A sheet steel door closes the side of a vehicle's cabinet. This part stops the shut door and gives its quarter-turn latch something to hold.

Positions are from the side of the door post, a 40 mm mild steel tube, measured toward the door's middle:
- The door's rim, 1.5 mm thick, must land on this part at 28 to 29.5 mm.
- The latch's cam, 18 mm high, turns in behind it. Its tip comes to 34 mm, and the cam should overlap by at least 8 mm.
- The latch's body begins at 74 mm. Its axis is at 92 mm, level with this part's middle.
- The cam's grip is adjustable, so this part's thickness is open.
- Someone may tug the shut door with 200 N.
- Hands and cables pass close by when the door is open.
- 240 pieces a year.

One flat tab can do both jobs: the rim shuts on its outer face and the cam pulls on its inner face. It is laser cut from 3.42 mm S235 and welded to the post, then coated with the frame.

It stands 45 mm out from the post. That puts the rim about 16 mm inside its free edge and gives the cam 11 mm of overlap, while 29 mm stay free to the latch's body. The height of 60 mm leaves 21 mm above and below the cam, so a door that hangs a little low still latches.

A 200 N tug acts about 40 mm from the post. On a section modulus of 60 × 3.42² / 6 = 117 mm³ that is 68 MPa, well under the steel's 235. The two free corners have 8 mm radii because hands and cables pass them. The radii don't dull the laser-cut edges, which are drawn square: brush the free ones to a 0.3 mm break on both faces before the tab is welded and coated.

CAD program (OpenSCAD, mm):

```openscad
// Keeper. The door's rim shuts on its face, and the latch's cam turns behind it.
// x runs from the door's middle toward the post, whose side is at x = 360; the rim's face is at z = 0, and z runs into the cabinet.

$fn = 96;

WEB = 3.42;
TUBE = 40;
FRAME_Y = 380;
DOOR_W = 668;

eps = 0.01;

inner = DOOR_W / 2 - 19;
post = FRAME_Y - TUBE / 2;
half_width = 30;
corner_r = 8;

module outline() {
    hull() {
        for (side = [-1, 1])
            translate([inner + corner_r, side * (half_width - corner_r)])
                circle(corner_r);
        translate([post - corner_r, -half_width])
            square([corner_r, 2 * half_width]);
    }
}

linear_extrude(WEB)
    outline();
```
